Please design the flexing leaf that seals the gas in a pulsing valve. Three identical leaves are stacked dry in each valve, so we need 9,000 a year. Heights are from the top of the body's sealing bead.

- Rim: the 316L bead spans 24.3 to 24.8 mm diameter, inside a 26.8 mm locating bore. A ring above, flat from 24 to 25.8 mm diameter, clamps the stack with 10 kN. Further in, its underside rises, by 0.8 mm at 13.5 mm diameter.
- Shut: a button with a 55 mm crown radius presses the stack with 350 N onto a plastic seat. The seat's inner edge is 8 mm in diameter and 0.07 mm high.
- Open: the button rises 0.8 mm. Nothing pulls the stack, which must lift the button itself.
- Gas: nitrogen, trimethylaluminium, water vapour and titanium tetrachloride, vacuum to 10 bar, at 120 °C; bakes at 200 °C.
- Life: 10 million cycles.

The leaf has to spring back 0.8 mm ten million times and seal at its rim without a gasket.

- **Material:** spring-hard nickel alloy 625 stands up to the chlorides. The clamp puts 10,000 N / 19.3 mm² = 520 MPa on the bead, so the softer 316L bead must yield, not the leaf.
- **Thickness:** 0.1 mm. At a given curvature, bending stress rises with thickness, so a single 0.3 mm sheet would see three times as much.
- **Dome:** 0.85 mm high when free. Shut, the crown pushes its centre to 0.07 − 4² / (2 × 55) = −0.08 mm. That is 0.93 mm of spring-back for a 0.8 mm lift, so the leaf still presses on the button when open.
- **Rim:** 26.7 mm across, which drops into the locating bore. It is flat from about 24 mm outward, so the bead meets flat metal. A 2 mm blend avoids a crease at the dome's foot.
- **Process:** blanked from strip, stretched with the rim held, then aged in forms.

The part in CadQuery (millimetres):

```python
"""Diaphragm."""

import math

import cadquery as cq

EDGE = 0.3  # how far inside the bead the dome's foot lies
REGISTER_D, REGISTER_PLAY = 26.8, 0.1
LIP_ID = 24.3
FOIL = 0.1
DOME_H = 0.85
DOME_BLEND = 2
rim_d = REGISTER_D - REGISTER_PLAY
z0 = 0
z1 = FOIL
height = DOME_H

# dome sphere, and where the blend meets the flat rim and the dome
dome_r = ((LIP_ID / 2 - EDGE) ** 2 + height**2) / (2 * height)
blend_x = math.sqrt((dome_r + DOME_BLEND) ** 2 - (dome_r + DOME_BLEND - height) ** 2)
angle = math.asin(blend_x / (dome_r + DOME_BLEND))
dome_x = dome_r * math.sin(angle)
dome_z = height - dome_r * (1 - math.cos(angle))
mid_x = dome_r * math.sin(angle / 2)
mid_z = height - dome_r * (1 - math.cos(angle / 2))

result = (
    cq.Workplane("XZ")
    .moveTo(0, z0 + height)
    .threePointArc((mid_x, z0 + mid_z), (dome_x, z0 + dome_z))
    .tangentArcPoint((blend_x, z0), relative=False)
    .lineTo(rim_d / 2, z0)
    .lineTo(rim_d / 2, z1)
    .lineTo(blend_x, z1)
    .tangentArcPoint((dome_x, z1 + dome_z), relative=False)
    .threePointArc((mid_x, z1 + mid_z), (0, z1 + height))
    .close()
    .revolve(360, (0, 0, 0), (0, 1, 0))
)
```
